Under each corner of a wheeled machine frame, a levelling caster with an M12 stem, 11 mm long, has to be fixed. The corner is a 60 x 60 post with a 60 x 60 rail butting against each of its two inner faces, all flush underneath. Each rail has 8 mm slots in its underside, 15 mm either side of its centre line, which take M6 slot nuts. The caster's axis lies 15 mm inward of the post's centre in both directions. A corner carries up to 1.7 kN, and the caster swivels and rolls over sills. Nothing may stick out past the frame's outer faces or foul the caster's top. The floor gets wet. We need 80 a year.

The caster needs a solid thread where the profile has only slots and hollow cores. A 12 mm plate of S235 gives the M12 stem its full 11 mm, and it spreads the load over the post's end and both rails.

The plate is 90 mm square with the thread at its centre. With the axis 15 mm inward of the post's centre, its outer edges end flush with the post, and it reaches 30 mm under each rail. The weight goes up by direct contact, so two M6 screws are enough to hold the plate when the frame is lifted. They sit 33 mm from the centre, one toward each rail, which puts each under that rail's inner slot. Counterbores 7.5 mm deep sink the heads clear of the caster.

The outline is laser-cut, the holes are drilled and tapped, and zinc plating deals with the wet floor.

The model, in CadQuery:

```python
"""Corner plate."""

import cadquery as cq

METRIC = {6: (1, 6.6, 11), 12: (1.75, 13.5, 20)}  # pitch, clearance hole, counterbore
CASTER_PLATE = 90
CASTER_PLATE_T = 12

CASTER_THREAD = 12
CORNER_PLATE_HOLES = [(-33, 0), (0, -33)]
size = (CASTER_PLATE, CASTER_PLATE, CASTER_PLATE_T)
corner = 3

_, clearance, head = METRIC[6]

result = (
    cq.Workplane("XY")
    .box(*size, centered=(True, True, False))
    .edges("|Z")
    .fillet(corner)
    .pushPoints(CORNER_PLATE_HOLES)
    .circle(clearance / 2)
    .cutBlind(CASTER_PLATE_T)
    .pushPoints(CORNER_PLATE_HOLES)
    .circle(head / 2)
    .cutBlind(7.5)
    .pushPoints([(0, 0)])
    .circle(CASTER_THREAD / 2)
    .cutBlind(CASTER_PLATE_T)
)
```
